A router's gantry carries an inductive switch along the bed, and a fixed target at each end of the travel must trip it 2 mm past the rated end, with about 2 mm of fine setting either way. The target is held on a flat steel wall by an M6 button-head screw, its head 10.5 mm across and 3.3 mm high; the thread lies 14 mm beyond the switch's position at the rated end and 2 mm below its axis. The switch has a 12 mm sensing ring and a 4 mm range on steel, and its face passes 12 mm from the wall. Chips and dust fall here, and 120 are needed a year.

A round target on an off-centre screw can be set by turning it, with no slots or shims. The hole is 2 mm off centre, so a quarter turn each way moves the tripping point by 2 mm.

The diameter follows from the positions. The edge must lie 2 mm past the rated end and the screw 14 mm past it, which gives a radius of 12 mm. A 24 mm disc still covers the 12 mm sensing ring when turning has moved it 2 mm off the switch's axis.

At 10 mm thick it leaves a 2 mm gap, half the switch's range, while the wall behind stays at three times that range. The screw's head would close this gap, so it sits in an 11 mm counterbore, 3.5 mm deep.

The switch's range is given for steel, so the disc is S235. It is sawn from round bar, drilled and counterbored, then powder coated.

The part in build123d (millimetres):

```python
"""Y dog. Steel, for the Y switch; turned about its screw, it moves the point of tripping by 2 mm either way.

The origin is the disc's centre, on the wall; z points from the wall to the switch, and y upwards as the disc is first fitted."""

from build123d import *

UP = (0, 0, 1)
CUT = Mode.SUBTRACT
CLEAR = {3: 3.4, 4: 4.5, 5: 5.5, 6: 6.6, 8: 9.0}
SINK = {3: 6.0, 4: 8.0, 5: 9.5, 6: 11.0, 8: 14.0}
DOG, DOG_THROW, DOG_SINK = (24, 10), 2, 3.5


def on(x, y, z, way=UP, across=None):
    """A place whose z points along way, and whose x along across."""
    return Location(Plane((x, y, z), x_dir=across, z_dir=way))


def rod(d, z0, z1, where=(Location(),), mode=Mode.ADD):
    with Locations(*[place * Pos(0, 0, (z0 + z1) / 2) for place in where]):
        Cylinder(d / 2, abs(z1 - z0), mode=mode)


def holes(d, depth, where):
    rod(d, 0, -depth, where, CUT)


def counterbored(d, depth, sink, where):
    holes(CLEAR[d], depth, where)
    holes(SINK[d], sink, where)


d, t = DOG
with BuildPart() as part:
    rod(d, 0, t)
    counterbored(6, t, DOG_SINK, [on(0, -DOG_THROW, t)])

result = part.part
```
